Inside a conveyor drum motor, an internal gear turns the drum at 40 rpm with 60 N m, or about 140 N m when the belt jams, driven at a ratio of 3.6 by a pinion with 15 teeth of module 1.5, profile shift 0.5 and 27 mm tip diameter, whose axis lies 29.25 mm off the drum's. The gear sits in an aluminium housing's 100 mm bore, 18 mm deep from its floor to the rim; 9 mm from the floor, three radial holes 120 degrees apart pass through the housing's 4 mm wall for spring pins 4 mm across and 8 mm long. The pinion overhangs its bearing and tilts slightly under load, everything runs in oil, the gear has to last 20,000 hours, and 3,000 are needed a year.

A tilting pinion loads the flanks at one end, to an estimated 1,160 MPa, so the teeth need a hard surface. The ring is turned from 31CrMoV9, broached and nitrided. Nitriding needs no quench, so a thin ring keeps its shape and only the outside is ground afterwards. The broach has to pass right through, so the 54 teeth are open at both ends.

The teeth reach in to 80.1 mm diameter, which leaves 0.68 mm over the pinion's root. Behind their roots 6.9 mm of steel remains.

The outside is 99.98 mm, 0.02 under the housing's bore, so the ring slides in and can be turned until the pin holes meet. Each blind hole lies over a tooth. Over a gap, only 1.2 mm would be left under the drill's point. In a jam each pin carries 140/0.05/3 = 930 N, or 930/(4 × 4.3) = 54 MPa on the ring. Flank life is still to be tested.

CAD program (FreeCAD, mm):

```python
"""Ring gear."""

import FreeCAD as App
import Part
from FreeCAD import Vector
from math import acos, atan, cos, degrees, pi, radians, sin, tan

RIM_D = 108
RING_PLAY = 0.02
RING = (54, 1.5, 0, 0.5, 18)
PRESSURE_ANGLE = 20
BACKLASH = 0.08
RING_D = 100
PIN_D = 4
PIN_L = 8
PINS = 3


def polar(r, angle):
    return Vector(r * cos(radians(angle)), r * sin(radians(angle)), 0)


def pitch_d(gear):
    return gear[0] * gear[1] / cos(radians(gear[2]))


def flank(gear, addendum, dedendum, thinned):
    """One flank of an involute tooth from root to tip, as (radius, degrees from the tooth's middle)."""
    count, module, helix, shift, _ = gear
    r, angle = pitch_d(gear) / 2, atan(tan(radians(PRESSURE_ANGLE)) / cos(radians(helix)))
    base, root, tip = r * cos(angle), r + module * (shift - dedendum), r + module * (shift + addendum)
    half = (pi / 2 + 2 * shift * tan(radians(PRESSURE_ANGLE))) / count - thinned / (2 * r) + tan(angle) - angle
    radii = [root + (tip - root) * step / 6 for step in range(7)]
    rolls = [acos(min(1, base / radius)) for radius in radii]
    return [(radius, degrees(half - tan(roll) + roll)) for radius, roll in zip(radii, rolls)]


RING_GAP = flank(RING, 1.25, 0.8, -BACKLASH)  # stub teeth clear the pinion's root


def spline(points):
    curve = Part.BSplineCurve()
    curve.interpolate(points)
    return curve.toShape()


def teeth(gear, side):
    count, width = gear[0], gear[4]
    (root, root_a), (tip, tip_a) = side[0], side[-1]
    edges = []
    for middle in [360 * n / count for n in range(count)]:
        edges += [
            spline([polar(r, middle - a) for r, a in side]),
            Part.Arc(polar(tip, middle - tip_a), polar(tip, middle), polar(tip, middle + tip_a)).toShape(),
            spline([polar(r, middle + a) for r, a in reversed(side)]),
            Part.Arc(
                polar(root, middle + root_a),
                polar(root, middle + 180 / count),
                polar(root, middle + 360 / count - root_a),
            ).toShape(),
        ]
    return Part.Face(Part.Wire(edges)).extrude(Vector(0, 0, width))


PIN_PLACES = [
    App.Placement(Vector(0, 0, 0), App.Rotation(Vector(0, 0, 1), 360 * n / PINS + 180 / RING[0]))
    * App.Placement(Vector(RIM_D / 2, 0, RING[4] / 2), App.Rotation(Vector(0, 1, 0), -90))
    for n in range(PINS)
]  # each over a tooth
PIN_HOLE = Part.makeCylinder(PIN_D / 2, PIN_L + 1.5, Vector(0, 0, -1)).fuse(
    Part.makeCone(PIN_D / 2, 0, PIN_D / 2 * tan(radians(31)), Vector(0, 0, PIN_L + 0.5))
)

ring = Part.makeCylinder((RING_D - RING_PLAY) / 2, RING[4])
ring = ring.makeChamfer(0.5, [e for e in ring.Edges if isinstance(e.Curve, Part.Circle)])
ring = ring.cut(teeth(RING, RING_GAP))
for place in PIN_PLACES:
    ring = ring.cut(PIN_HOLE.transformed(place.toMatrix()))

result = ring
Part.show(result)
```
